The short-circuit release of a DC breaker has a steel plunger that jumps 3.4 mm towards a fixed core inside a live coil, and this part guides the plunger, stops its return and insulates both steel parts from the coil, which may run some 90 K above the surrounding air (estimate). Along the common axis, from the inner face of the yoke's first leg, the core is 5.7 mm in diameter and pressed in over 4.7 mm, the 5.2 mm plunger rests with its far end at 17.7 mm under 3.7 N of spring, and a 2.2 mm striker rod leaves beyond it. Outside, it must slide through a coil 7.6 mm wide inside, and through 7.5 mm holes in two washers and in the yoke's second leg, from 15.3 to 16.5 mm; 400,000 a year are wanted.

Between a 5.7 mm core and 7.5 mm holes there is 0.9 mm a side for guide and insulation together. The tube fills it with a 0.85 mm wall, injection moulded in glass-filled flame-retardant PBT, which bears the coil's heat. It is open at the core's end and closed at the other by a 1 mm wall, whose inner face at 17.7 mm is the plunger's stop. Outside and bore both taper by 0.5° a side towards the closed end, from 7.4 to 7.1 mm and from 5.7 to 5.4 mm, so the wall stays even and the part leaves its mould. The plunger has about 0.1 mm a side at its stop and gains room as it moves towards the core, so the taper cannot jam it. The 2.6 mm hole in the end gives the striker 0.2 mm a side, and during moulding it lets the long core pin be steadied at its tip.

The part in FreeCAD (millimetres):

```python
"""Tube."""

import math
import FreeCAD as App
import Part
from FreeCAD import Vector

DRAFT = 0.5
TUBE_D = 7.4
TUBE_L = 18.7
CORE_D = 5.7
HAMMER_D = 2.2


def slab(r, z0, z1, angle=DRAFT):
    """A moulded round prism: full size at z0, drafted toward z1."""
    height = z1 - z0
    return Part.makeCone(r, r - height * math.tan(math.radians(angle)), height, Vector(0, 0, z0))


tube = slab(TUBE_D / 2, 0, TUBE_L)
tube = tube.cut(slab(CORE_D / 2, 0, TUBE_L - 1))
tube = tube.cut(Part.makeCylinder(HAMMER_D / 2 + 0.2, TUBE_L + 2, Vector(0, 0, -1)))

result = tube
Part.show(result)
```
